This part shuts a silicone gripper cup and hangs it on a hollow stem; keep it light. 3,000 a year.

Depths are from the cup's rim. The cup's 35 mm neck may stretch about 9%. Its inner bead, 2 mm high, lies at 1.5 to 5 mm. Two opposite lugs, 4.8 mm wide, reach in to 14.5 mm from the axis before the neck is stretched, end upward at 7.2 mm and set the cup's direction. The waist is 34 mm inside and may buckle inward under vacuum. The floor, at 34 mm, rises and must be stopped after about 11 mm without shutting off the air; ribs on it begin 11.5 mm from the axis.

The stem has a 7.95 mm journal whose shoulder seats at 3 mm. Its M6 × 0.75 tail, 6.5 mm long, has a flat 2.4 mm from the axis, facing square to the lugs' line. An M6 nut, 10 mm across flats, and a 7.5 × 1.5 O-ring are available. A spring seat, 13 mm across, rests on top. Loads: 300 N up, 150 N down or sideways.

Most of the outside diameters answer something in the cup. The 38 mm spigot stretches the neck, and its groove, 2 mm deep and 3.5 mm wide, takes the bead. Two 5 mm notches in the lead-in take the lugs below the seal. A 28 mm boss backs the waist, and a 22 mm hub, clear of the ribs, stops the floor 23 mm below the rim. Crossed grooves, 3 mm wide, let air past when the floor lies on it.

The stem seats on a 2.5 mm ledge with a flattened window that sets its direction. A 16 mm pocket lets a socket reach the nut. The O-ring groove, 10.4 mm across, squeezes the ring by (1.5 - 1.225) / 1.5 = 18%.

Aluminium 6061-T6 keeps about 18 cm³ down to 50 g. The body is turned from bar in two set-ups; window, notches and grooves are milled in one, so that they line up. Then it is anodised.

The part in CadQuery (millimetres):

```python
"""Plug; z = 0 is its top face, 4 mm above the cup's rim."""

import cadquery as cq

EDGE = 0.3  # broken edges and small lead-ins
BEAD_H, BEAD_W = 2, 3.5  # its square back hooks into the plug, and pressure draws it tighter
BEAD_LAND = 1.5
BEAD_ROUND = 0.5  # also on the lip that it hooks behind
FINGERS = 2
FLANGE_D, FLANGE_T = 41, 4
FLANGE_SEAM = 0.6  # the chamfer that parts the flange from the rubber
SPIGOT_D, SPIGOT_L = 38, 10
SPIGOT_LEAD_W, SPIGOT_LEAD_L = 1.8, 3
NOTCH_W, NOTCH_R = 5, 15  # for the lugs of the stretched neck; they lie in the lead-in, below the seal
BOSS_D, BOSS_L, BOSS_ROUND = 28, 9, 1.5  # backs the cup's waist, so that a deep vacuum can't buckle it
HUB_D, HUB_L, HUB_ROUND = 22, 13, 1  # stops the membrane before the bulge can turn inside out
POCKET_D = 16  # room for a socket on the stem nut
VENT_W, VENT_DEPTH = 3, 1.5  # crossed grooves keep the air way open when the membrane lies on the hub
SOCKET_L, LEDGE_T = 7, 2.5
TAIL_FLAT, FLAT_PLAY = 2.4, 0.05  # from the axis
WINDOW_W, MILL_R = 6.4, 1.5
GLAND_D, GLAND_W, GLAND_LAND = 10.4, 2, 1.5  # squeezes the ring by 18 %
STEM_D = 8
SPIGOT_END = FLANGE_T + SPIGOT_L
PLUG_H = SPIGOT_END + HUB_L
POCKET_TOP = SOCKET_L + LEDGE_T


def corner(r, z):
    """The corner of a half section that lies nearest to radius r and height z."""
    return cq.selectors.NearestToPointSelector((r, z, 0))


r, spigot, boss, hub, pocket = FLANGE_D / 2, SPIGOT_D / 2, BOSS_D / 2, HUB_D / 2, POCKET_D / 2
stem, gland = STEM_D / 2, GLAND_D / 2
groove_top, boss_end = -FLANGE_T - BEAD_LAND, -SPIGOT_END - BOSS_L
lip = (spigot, groove_top - BEAD_W)
outline = [
    (0, -SOCKET_L), (0, -POCKET_TOP), (pocket, -POCKET_TOP), (pocket, -PLUG_H), (hub, -PLUG_H),
    (hub, boss_end), (boss, boss_end), (boss, -SPIGOT_END),
    (spigot - SPIGOT_LEAD_W, -SPIGOT_END), (spigot, SPIGOT_LEAD_L - SPIGOT_END), lip, (spigot - BEAD_H, groove_top - BEAD_W),
    (spigot - BEAD_H, groove_top), (spigot, groove_top), (spigot, -FLANGE_T), (r, -FLANGE_T), (r, 0),
    (stem, 0), (stem, -GLAND_LAND), (gland, -GLAND_LAND),
    (gland, -GLAND_LAND - GLAND_W), (stem, -GLAND_LAND - GLAND_W), (stem, -SOCKET_L),
]
section = (
    cq.Sketch()
    .face(cq.Wire.makePolygon([cq.Vector(x, z, 0) for x, z in outline], close=True))
    .vertices(">Y").chamfer(EDGE).reset()
    .vertices(corner(r, -FLANGE_T)).chamfer(FLANGE_SEAM).reset()
    .vertices(corner(*lip)).fillet(BEAD_ROUND).reset()
    .vertices(corner(boss, boss_end)).fillet(BOSS_ROUND).reset()
    .vertices("<Y").fillet(HUB_ROUND).reset()
)
plug = cq.Workplane("XZ").placeSketch(section).revolve(360, (0, 0, 0), (0, 1, 0))

flat = TAIL_FLAT + FLAT_PLAY
window = (
    cq.Workplane("XY", origin=(0, 0, -POCKET_TOP))
    .moveTo(WINDOW_W / 2, 0)
    .lineTo(WINDOW_W / 2, flat)
    .lineTo(-WINDOW_W / 2, flat)
    .lineTo(-WINDOW_W / 2, 0)
    .threePointArc((0, -WINDOW_W / 2), (WINDOW_W / 2, 0))
    .close()
    .extrude(LEDGE_T)
    .edges("|Z").edges(">Y").fillet(MILL_R)
)

notches = (
    cq.Workplane("XY", origin=(0, 0, -SPIGOT_END))
    .polarArray(NOTCH_R + spigot / 2, 0, 360, FINGERS)
    .rect(spigot, NOTCH_W)
    .extrude(SPIGOT_LEAD_L)
    .edges("|Z").fillet(MILL_R)
)

vents = (
    cq.Workplane("XY", origin=(0, 0, -PLUG_H))
    .rect(FLANGE_D, VENT_W)
    .extrude(VENT_DEPTH)
    .union(cq.Workplane("XY", origin=(0, 0, -PLUG_H)).rect(VENT_W, FLANGE_D).extrude(VENT_DEPTH))
)

result = plug.cut(window).cut(notches).cut(vents)
```
